Design the rigid face of a male mains plug, which guides the outlet's 28 x 20 mm nose, keeps fingers from the blades and carries them. From its mouth at x 0 the recess is 20 mm deep and 29 x 21 mm at the bottom. Three brass blades, 6 x 2 mm with edges rounded to a 3 mm radius, stand at y ±6.5, z +4 and y 0, z −4. They are pushed in from behind until their 8 mm wide shoulders stop at x 23.5.

A soft PVC grip, 30 x 23.5 mm, will be moulded on behind, and a 60 N cable pull must pass from it into this part. The grip thins to 19.5 mm between x 39 and 51. It would cool too slowly as a solid block, and its three cores must stay apart until their insulation starts at x 38.5; they run together from x 46 and enter the jacket of an 8.2 mm cable at x 52. Pins reach 70 °C; flame class V-0; outside limit 37 x 28 mm; 200,000 a year.

A thin wall that must guide a plug at 70 °C calls for a stiff plastic, so I mould it in PBT-GF30 V0. The wall is 1.9 mm at the floor and about 1.5 mm at the mouth, because the inside and outside each have 0.5 degrees of draft. The outside stays at 32.8 x 24.8 mm.

The floor runs from x 20 to 23.5. This depth steadies the blades in slots 0.04 mm tight and backs their shoulders. Behind the flange two slides form a neck 1 mm deep. PVC fills it and pulls on about 83 mm² of step: 0.7 MPa at 60 N.

Fins along the mould's pull reach back to x 54. Two outer ones, 1.5 mm thick, split the grip into layers that cool faster. A middle one of 1.8 mm parts earth from the live cores and forks round the cable; a short rib parts line from neutral.

The model, in FreeCAD:

```python
"""Shroud."""

import math

import FreeCAD as App
import Part
from FreeCAD import Vector

POLE_PITCH, EARTH_OFFSET = 13, 8
POLES = [(POLE_PITCH / 2, EARTH_OFFSET / 2), (-POLE_PITCH / 2, EARTH_OFFSET / 2), (0, -EARTH_OFFSET / 2)]
NOSE_L = 20
MOUTH_W, MOUTH_H, MOUTH_R, SHROUD_WALL, SHROUD_L = 29, 21, 2.5, 1.9, 21.5
BLADE_W = 6
BLADE_T = 2
CORE_DRAFT = 0.5
EDGE_R = 0.5
WALL = 1.5
TIGHT = 0.04
INSERT_H = 17.6
INNER_R = 0.8
FIN_W, MIDDLE_T, FIN_END, FORK_AT, FORK_W, FORK_R = 24, 1.8, 54, 40.5, 12.5, 2.5
BARRIER_END = 39.5
NECK_END, NECK_DEPTH, FLOOR_END, SPIGOT_END, SPIGOT_W, SPIGOT_WALL = 23, 1, 23.5, 25, 26.5, 1.9


def outline(x, w, h, r, at):
    """A rounded rectangle across the X axis"""
    arcs = []
    for i, (sy, sz) in enumerate([(1, 1), (-1, 1), (-1, -1), (1, -1)]):
        centre = Vector(x, at[0] + sy * (w / 2 - r), at[1] + sz * (h / 2 - r))
        angles = [math.radians(90 * i + a) for a in (0, 45, 90)]
        arcs.append([centre + Vector(0, r * math.cos(a), r * math.sin(a)) for a in angles])
    edges = []
    for i, arc in enumerate(arcs):
        edges.append(Part.Arc(*arc).toShape())
        edges.append(Part.LineSegment(arc[2], arcs[(i + 1) % 4][0]).toShape())
    return Part.Wire(edges)


def prism(x0, x1, w, h, r, taper=0, at=(0, 0)):
    """A rounded rectangle at x0, drawn to x1; it narrows by taper."""
    d = abs(x1 - x0) * math.tan(math.radians(taper))
    return Part.makeLoft([outline(x0, w, h, r, at), outline(x1, w - 2 * d, h - 2 * d, r - d, at)], True, True)


def outer_fins(start, foot, gap):
    """Two fins that core out the grip, and under the upper one a rib that parts line from neutral"""
    z = (gap + WALL) / 2
    upper, lower = [prism(start, FIN_END, FIN_W, WALL, 0.4, CORE_DRAFT, (0, side * z)) for side in (1, -1)]
    rib = prism(start, BARRIER_END, WALL, z - foot, 0.4, CORE_DRAFT, (0, (z + foot) / 2))
    return upper, lower, rib


def middle_fin(start):
    """It parts earth from line and neutral, and forks round the cable"""
    fork = Part.makePolygon([
        Vector(FORK_AT, 0.5 - FORK_W / 2, -MIDDLE_T),
        Vector(FIN_END, -FORK_W / 2, -MIDDLE_T),
        Vector(FIN_END, FORK_W / 2, -MIDDLE_T),
        Vector(FORK_AT, FORK_W / 2 - 0.5, -MIDDLE_T),
        Vector(FORK_AT, 0.5 - FORK_W / 2, -MIDDLE_T),
    ])
    gap = Part.Face(fork).extrude(Vector(0, 0, 2 * MIDDLE_T))
    corners = [
        e for e in gap.Edges
        if e.CenterOfMass.x < FORK_AT + 0.01 and abs(e.CenterOfMass.z) < 0.01
    ]
    gap = gap.makeFillet(FORK_R, corners)
    return prism(start, FIN_END, FIN_W, MIDDLE_T, 0.4, CORE_DRAFT).cut(gap)


def shroud_outside():
    gap = INSERT_H - 2 * SPIGOT_WALL
    outside = (
        prism(SHROUD_L, 0, MOUTH_W + 2 * SHROUD_WALL, MOUTH_H + 2 * SHROUD_WALL, MOUTH_R + SHROUD_WALL, CORE_DRAFT)
        .fuse(prism(SHROUD_L, NECK_END, SPIGOT_W - 2 * NECK_DEPTH, INSERT_H - 2 * NECK_DEPTH, INNER_R))  # the PVC keys into this neck
        .fuse(prism(NECK_END, SPIGOT_END, SPIGOT_W, INSERT_H, WALL))
        .cut(prism(FLOOR_END, SPIGOT_END, SPIGOT_W - 2 * SPIGOT_WALL, gap, 0.4))
    )
    for fin in (*outer_fins(FLOOR_END, 0, gap), middle_fin(FLOOR_END)):
        outside = outside.fuse(fin).removeSplitter()
    return outside


def mouth():
    return prism(NOSE_L, 0, MOUTH_W, MOUTH_H, MOUTH_R, -CORE_DRAFT)  # IEC 60320 C20 recess


# tight slots for the blades
slots = []
for y, z in POLES:
    disc = Part.makeCylinder((BLADE_W - TIGHT) / 2, FLOOR_END - NOSE_L, Vector(NOSE_L, y, z), Vector(1, 0, 0))
    blade = Part.makeBox(
        FLOOR_END - NOSE_L, MOUTH_W, BLADE_T - TIGHT,
        Vector(NOSE_L, -MOUTH_W / 2, z - (BLADE_T - TIGHT) / 2),
    )
    slots.append(disc.common(blade))

shroud = shroud_outside().cut(mouth()).removeSplitter()
rim = min(shroud.Faces, key=lambda f: f.CenterOfMass.x)
shroud = shroud.makeFillet(EDGE_R, rim.Edges)
for slot in slots:
    shroud = shroud.cut(slot)

result = shroud.removeSplitter()
Part.show(result)
```
